A 0.33 kg servo rotor for 7,000 rpm needs a ring at each end of its magnets, to close off their ends and to give up metal when the rotor is balanced to grade G2.5. Taking the shaft's axis and the magnets' end face as datum, each ring sits on a 15.96 mm seat against a 20 mm shoulder level with that face, and the magnets span 20.2 to 24.6 mm in diameter. The fixed parts around it leave a 26.4 mm bore, the seat is 3.4 mm long, and two to a motor make 10,000 a year.

Steel here would short the magnets' flux from pole to pole at their ends, so the ring has to be non-magnetic. Brass C360 is, and it is heavier than aluminium, so smaller cuts do the job. It also turns and drills cleanly, and the ring is simply turned from bar, bored and parted off.

The bore is 16 mm, which leaves 0.04 mm on the seat for adhesive. At 24 mm outside it covers most of the magnets' end face and clears the fixed parts by 1.2 mm.

G2.5 at 7,000 rpm allows 3.4 µm × 330 g = 1.1 g mm for the whole rotor. A 2 mm hole, 2 mm deep at 10.5 mm radius, takes out 0.05 g, or about 0.56 g mm. The 3 mm width and 4 mm of radial metal leave room for several such cuts. Edges are chamfered 0.3 mm.

CAD program (FreeCAD, mm):

```python
"""Balance ring. Closes the magnet rows; the balancing cuts are taken from it."""

import FreeCAD as App
import Part
from FreeCAD import Vector

RING_BORE = 16
RING_D = 24
RING_T = 3


def section(points):
    """The half section (r, z) of a round piece."""
    corners = [Vector(r, 0, z) for r, z in points]
    return Part.Face(Part.makePolygon(corners + corners[:1]))


def ring_section(bore, outside, width, edge):
    a, b = bore / 2, outside / 2
    return section([(a, edge), (a + edge, 0), (b - edge, 0), (b, edge), (b, width - edge), (b - edge, width), (a + edge, width), (a, width - edge)])


result = ring_section(RING_BORE, RING_D, RING_T, 0.3).revolve(Vector(0, 0, 0), Vector(0, 0, 1), 360)
Part.show(result)
```
